This plate ties an air cylinder to its four soft mounts. Datum: the cylinder's front face and axis, x and y as seen from the cylinder.

The face has four counterbores, 11 mm across and 8 mm deep with 12.2 mm mouths, on a 50 mm square. M6 bolts come through them from the rear, and their tips end 0.9 mm ahead of the face. A round boss, 29.6 mm across, stands 2 mm out and centres the plate.

Four M4 studs point forward at (26, 9.5), (−9.5, 26), (−26, −9.5) and (9.5, −26). Round each one a rubber piece 16 mm across presses on the plate.

The thrust alternates: 1,963 N pulls the cylinder away from the mounts, 1,649 N presses it on. Ahead of the cylinder's face there are 4 mm to spare, and 75 mm across. Clean, dry air. Make 600 a year.

Bolts and studs don't line up, so the plate bends between them, and there is little thickness to resist it. I choose S355 steel at 3 mm, 68 mm across. Self-clinching studs hold in it, in four 4 mm holes, if they are the hardened kind for plate up to 92 HRB; S355 can be too hard for common ones.

An M6 thread in 3 mm would have three turns. The counterbores offer room behind, so four bosses, 10 mm across and 6 mm high, are milled in one with the plate. The bolts then engage over 6 mm. The bosses end 2 mm short of the counterbore floors, so each bolt clamps the plate to the cylinder's face. Their R1 root fillets are 12 mm across and just enter the 12.2 mm mouths.

A laser-cut blank is milled down round the bosses, tapped, and zinc plated. The 30 mm hole fits the centring boss. For a plate of 2.5 mm I estimate a peak of 310 MPa in the fillets against a yield of 355. But the pull returns at every stroke, so the stress would swing by 155 MPa about a mean of 155, and there milled S355 endures only about 134: 0.85 × 235 × (1 − 155/470). Such a plate is some 16% over and can crack in time. That is why this one is 3 mm thick, for which there is room ahead of the face. Its peak is about 310 × (2.5/3)² = 215 MPa, a swing of 108 where about 154 is endured. These are estimates, so this part still needs a load test, with the thrust pulsing.

The part in FreeCAD (millimetres):

```python
"""Adapter plate. Its front is at z = 0 and the cylinder's face at z = ADAPTER_T; z runs toward the cylinder."""

import math

import FreeCAD as App
import Part
from FreeCAD import Vector

EDGE = 0.3  # broken edges
LEAD = 0.5  # lead-in chamfers
BOLT_PITCH = 50
PLATE_W = 68
ADAPTER_HOLE = 30
ADAPTER_T, ADAPTER_CORNER, ADAPTER_CORNER_R = 3, 7.5, 15  # at 2.5 thick the pulsing thrust could crack it
BOLT_BOSS_D = 10
BOLT_BOSS_H = 6
BOLT_BOSS_R = 1
STUD_D = 4
ISOLATOR_OUT = 26
ISOLATOR_SIDE = 9.5
TIE_BOLT_D = 6


def rims(part, d, *heights):
    """The round edges of diameter d at these heights."""
    return [e for e in part.Edges if isinstance(e.Curve, Part.Circle) and abs(2 * e.Curve.Radius - d) < 1e-3 and any(abs(e.Curve.Center.z - z) < 1e-3 for z in heights)]


def pinwheel(out, side):
    """Four places round the axis, each a quarter turn on from the last."""
    return [Vector(out, side, 0), Vector(-side, out, 0), Vector(-out, -side, 0), Vector(side, -out, 0)]


def adapter_outline():
    half = PLATE_W / 2
    flat = half - ADAPTER_CORNER
    edges = []
    for start, corner, end in zip(pinwheel(half, -flat), pinwheel(half, flat), pinwheel(flat, half)):
        edges.append(Part.LineSegment(start, corner).toShape())
        # the corners are hollow: each arc bows toward the axis
        chord = (end - corner).Length
        sagitta = ADAPTER_CORNER_R - math.sqrt(ADAPTER_CORNER_R**2 - (chord / 2) ** 2)
        middle = (corner + end) * 0.5
        middle = middle * (1 - sagitta / middle.Length)
        edges.append(Part.Arc(corner, middle, end).toShape())
    return Part.Face(Part.Wire(edges))


top = ADAPTER_T + BOLT_BOSS_H
bolts = pinwheel(BOLT_PITCH / 2, BOLT_PITCH / 2)

plate = adapter_outline().extrude(Vector(0, 0, ADAPTER_T))
bosses = [Part.makeCylinder(BOLT_BOSS_D / 2, BOLT_BOSS_H, p + Vector(0, 0, ADAPTER_T)) for p in bolts]
plate = plate.multiFuse(bosses).removeSplitter()
plate = plate.makeFillet(BOLT_BOSS_R, rims(plate, BOLT_BOSS_D, ADAPTER_T))
plate = plate.makeChamfer(LEAD, rims(plate, BOLT_BOSS_D, top))

plate = plate.cut(Part.makeCylinder(ADAPTER_HOLE / 2, ADAPTER_T + 2, Vector(0, 0, -1)))
for p in bolts:
    plate = plate.cut(Part.makeCylinder(TIE_BOLT_D / 2, top + 2, p + Vector(0, 0, -1)))
    plate = plate.cut(Part.makeCone(TIE_BOLT_D / 2, TIE_BOLT_D / 2 + EDGE, EDGE, p + Vector(0, 0, top - EDGE)))
for p in pinwheel(ISOLATOR_OUT, ISOLATOR_SIDE):
    plate = plate.cut(Part.makeCylinder(STUD_D / 2, ADAPTER_T + 2, p + Vector(0, 0, -1)))

result = plate
Part.show(result)
```
